Housing of an air-driven rotary table: two pistons turn an upright gear shaft between them. Datum: centre of the base, x along the pistons, z up. Sizes in mm.

- Pistons: 15 bores at y ±12, z 15.5. Covers, 50 x 34, meet the ends at x ±36.5.
- Cover screws at each end: M4 at (y ±8.5, z 30.3) and (±17.5, 4).
- 3 mm air ways between the covers at y ±20, z 29.
- Shaft bearings: 16 x 5 from z 3; 32 x 7 from z 26, held by a ring on four M3 at radius 19, at 45°.
- Gear, meshing with both pistons: 13.6 across, z 10 to 21; shaft flange 23 across, z 24.5 to 26. Piston seals cross the gear's opening only at assembly, then stay 10 from the shaft axis.
- Mounting at x ±30: M6 from above or M8 from below; 15 H9 recess; 3 mm pin at x 19.
- Top: four M5 on 60 x 27.
- Round 4 mm switches along both sides, z 9 and 22.
- Air 0.7 MPa, proof 1.0.
- 10,000 a year.

Bores, air ways and switch slots all run along x, so I extrude them in one 6063-T6 profile; 10,000 bodies use 730 m a year, enough for an own die. The slots are 4.3 mm round with a 3.2 mm mouth, which holds a 4 mm switch. The bores are reamed, and hard anodising gives them a wearing surface.

Everything on the shaft axis is bored from above except the base recess. A 17 mm cavity lets the 16 mm bearing down to its seat and clears the gear. It cuts a window into each bore. Round the window I relieve the bore by 0.8 mm on the gear's side, with 30° ramps ending 9.2 mm from the shaft axis, so a seal pushed past doesn't meet a sharp edge and never runs there afterwards.

The mounting holes pass between the bores with 1.1 mm of wall. At 1.0 MPa that is about 7.5 x 1.0/1.1 = 7 MPa, which the alloy bears easily.

CAD program (build123d, mm):

```python
"""Body."""

import math
from build123d import *

TAP_DRILL = {3: 2.5, 4: 3.3, 5: 4.2, 8: 6.8}
DRILL_POINT = 140
EDGE = 0.3  # broken edges and small lead-ins
LEAD_IN = 0.5
BODY_L, BODY_W, BODY_H = 73, 50, 34
BODY_CHAMFER = 1.2
BORE_D, BORE_Y, BORE_Z = 15, 12, 15.5
BORE_LEAD_R, BORE_LEAD_L = 0.4, 0.7  # 30 degree lead-in for the lip seals
WINDOW_RELIEF, WINDOW_HALF, WINDOW_RAMP = 0.8, 7.8, 30  # keeps a passing seal's lip off the gear window's edge, and ramps it back into the bore
PASSAGE_D, PASSAGE_Y, PASSAGE_Z = 3, 20, 29  # carries air from one cover to the other, 2.5 clear of the accessory threads and the bearing seat
SWITCH_D, SWITCH_MOUTH, SWITCH_Y, SWITCH_ZS = 4.3, 3.2, 22.5, (9, 22)  # C-slots for round 4 mm cylinder switches (D-M9, D-A9)
RELIEF_MOUTH, RELIEF_FLOOR, RELIEF_DEPTH, RELIEF_R = 6.4, 4.4, 2.2, 1
MOUNT_X, MOUNT_D, MOUNT_CBORE_D, MOUNT_CBORE_DEPTH = 30, 6.8, 11, 6.5  # for ISO 4762 M6 from above
MOUNT_M, MOUNT_THREAD_L = 8, 12  # or M8 from below
ACCESSORY_M, ACCESSORY_Y, ACCESSORY_THREAD_L, ACCESSORY_DRILL_L = 5, 13.5, 7, 8.5
PILOT_D = 15  # H9 locating recess in the base
SLOT_W, SLOT_L, SLOT_DEPTH = 3, 5, 3.5  # H9 locating slot in the base for a 3 mm ISO 2338 pin
BASE_SLOT_X = 19
UPPER_OD = 32
UPPER_Z = 26
LOWER_W = 5
LOWER_Z = 3
LOWER_SEAT_D, CAVITY_D = 15.99, 17  # N7 seat, gear cavity
CAVITY_Z = LOWER_Z + LOWER_W
HEAD_ROOM_D, HEAD_ROOM_Z = 28, 24
COVER_M = 4
COVER_THREAD_L = 8.5
COVER_DRILL_L = 10
TOP_SCREW, LOW_SCREW = (8.5, 30.3), (17.5, 4)  # across, up
AIR_Y = 17.8
CHANNEL_START = (13, 21)
RETAINER_M = 3
RETAINER_SCREW_R = 19
RETAINER_THREAD_L = 7.2
RETAINER_DRILL_L = 8.5
BOLT_Y = 10.5
BOLT_Z = 13.5
SIDES = (-1, 1)
BORES, PASSAGES, PORTS, BOLTS, CHANNEL_STARTS = (
    [(s * across, up) for s in SIDES] for across, up in ((BORE_Y, BORE_Z), (PASSAGE_Y, PASSAGE_Z), (AIR_Y, PASSAGE_Z), (BOLT_Y, BOLT_Z), CHANNEL_START))
COVER_SCREWS = [(s * across, up) for across, up in (TOP_SCREW, LOW_SCREW) for s in SIDES]
MOUNT_HOLES = [(s * MOUNT_X, 0) for s in SIDES]
ACCESSORY_HOLES = [(s * MOUNT_X, t * ACCESSORY_Y) for s in SIDES for t in SIDES]


def polar(radius, angle):
    return radius * math.cos(math.radians(angle)), radius * math.sin(math.radians(angle))


RETAINER_SCREW_POINTS = [polar(RETAINER_SCREW_R, 45 + 90 * k) for k in range(4)]


def point_length(d):
    return d / 2 / math.tan(math.radians(DRILL_POINT / 2))


def turned(profile):
    """A solid of revolution about z from (radius, z) corners."""
    with BuildPart() as part:
        with BuildSketch(Plane.XZ) as section:
            with BuildLine():
                Polyline(*profile, close=True)
            make_face()
        revolve(section.sketch, Axis.Z)
    return part.part


def tapped(m, thread_l, drill_l, csink=EDGE):
    """The room of a countersunk blind thread, down from z = 0."""
    r, core = m / 2, TAP_DRILL[m] / 2
    return turned([(0, 1), (r + csink, 1), (r + csink, 0), (r, -csink), (r, -thread_l), (core, -thread_l), (core, -drill_l), (0, -drill_l - point_length(2 * core))])


def body_section(bore_d=BORE_D):
    """The extruded profile: x across, y up."""
    with BuildSketch() as section:
        Rectangle(BODY_W, BODY_H, align=(Align.CENTER, Align.MIN))
        chamfer(section.vertices(), BODY_CHAMFER)
        for s in SIDES:
            face, floor = s * BODY_W / 2, s * (BODY_W / 2 - RELIEF_DEPTH)
            with BuildLine():
                Polyline((face, BORE_Z - RELIEF_MOUTH / 2), (floor, BORE_Z - RELIEF_FLOOR / 2), (floor, BORE_Z + RELIEF_FLOOR / 2), (face, BORE_Z + RELIEF_MOUTH / 2), close=True)
            make_face(mode=Mode.SUBTRACT)
            fillet([v for v in section.vertices() if abs(v.X - floor) < 1e-4], RELIEF_R)
            with Locations(*[(s * SWITCH_Y, z) for z in SWITCH_ZS]):
                Circle(SWITCH_D / 2, mode=Mode.SUBTRACT)
            with Locations(*[(face, z) for z in SWITCH_ZS]):
                Rectangle(2 * (BODY_W / 2 - SWITCH_Y), SWITCH_MOUTH, mode=Mode.SUBTRACT)
            with Locations((s * BORE_Y, BORE_Z)):
                Circle(bore_d / 2, mode=Mode.SUBTRACT)
            with Locations((s * PASSAGE_Y, PASSAGE_Z)):
                Circle(PASSAGE_D / 2, mode=Mode.SUBTRACT)
    return section.sketch


def end_plane(side):
    """An end face of the body: x across, y up, z outward."""
    return Plane((side * BODY_L / 2, 0, 0), x_dir=(0, side, 0), z_dir=(side, 0, 0))


section = body_section()
gear_well = turned([
    (0, 0), (PILOT_D / 2 + LEAD_IN, 0), (PILOT_D / 2, LEAD_IN), (PILOT_D / 2, LOWER_Z), (LOWER_SEAT_D / 2, LOWER_Z),
    (LOWER_SEAT_D / 2, CAVITY_Z - EDGE), (LOWER_SEAT_D / 2 + EDGE, CAVITY_Z), (CAVITY_D / 2, CAVITY_Z), (CAVITY_D / 2, HEAD_ROOM_Z), (HEAD_ROOM_D / 2, HEAD_ROOM_Z),
    (HEAD_ROOM_D / 2, UPPER_Z), (UPPER_OD / 2, UPPER_Z), (UPPER_OD / 2, BODY_H - EDGE), (UPPER_OD / 2 + EDGE, BODY_H), (0, BODY_H)])
bore_lead = turned([(0, 0), (BORE_D / 2 + BORE_LEAD_R, 0), (BORE_D / 2 - BORE_LEAD_R, -2 * BORE_LEAD_L), (0, -2 * BORE_LEAD_L)])
ramp_end = WINDOW_HALF + 2 * WINDOW_RELIEF / math.tan(math.radians(WINDOW_RAMP))
window_relief = turned([(0, -ramp_end), (BORE_D / 2 - 2 * WINDOW_RELIEF, -ramp_end), (BORE_D / 2, -WINDOW_HALF), (BORE_D / 2, WINDOW_HALF), (BORE_D / 2 - 2 * WINDOW_RELIEF, ramp_end), (0, ramp_end)])
base_thread = turned([(0, 0), (MOUNT_M / 2 + EDGE, 0), (MOUNT_M / 2, EDGE), (MOUNT_M / 2, MOUNT_THREAD_L), (0, MOUNT_THREAD_L)])
cover_thread = tapped(COVER_M, COVER_THREAD_L, COVER_DRILL_L)
accessory_thread = tapped(ACCESSORY_M, ACCESSORY_THREAD_L, ACCESSORY_DRILL_L)
retainer_thread = tapped(RETAINER_M, RETAINER_THREAD_L, RETAINER_DRILL_L)
with BuildPart() as body:
    with BuildSketch(Plane.YZ):
        add(section)
    extrude(amount=BODY_L / 2, both=True)
    add(gear_well, mode=Mode.SUBTRACT)
    for side in SIDES:
        with Locations(Plane((0, side * (BORE_Y - WINDOW_RELIEF), BORE_Z), x_dir=(0, side, 0), z_dir=(1, 0, 0))):
            add(window_relief, mode=Mode.SUBTRACT)
        with Locations(end_plane(side)):
            with Locations(*BORES):
                add(bore_lead, mode=Mode.SUBTRACT)
            with Locations(*COVER_SCREWS):
                add(cover_thread, mode=Mode.SUBTRACT)
    with Locations((0, 0, BODY_H)):
        with Locations(*MOUNT_HOLES):
            CounterBoreHole(MOUNT_D / 2, MOUNT_CBORE_D / 2, MOUNT_CBORE_DEPTH)
        with Locations(*ACCESSORY_HOLES):
            add(accessory_thread, mode=Mode.SUBTRACT)
        with Locations(*RETAINER_SCREW_POINTS):
            add(retainer_thread, mode=Mode.SUBTRACT)
    with Locations(*MOUNT_HOLES):
        add(base_thread, mode=Mode.SUBTRACT)
    with BuildSketch():
        with Locations((BASE_SLOT_X, 0)):
            SlotOverall(SLOT_L, SLOT_W)
    extrude(amount=SLOT_DEPTH, mode=Mode.SUBTRACT)

result = body.part
```
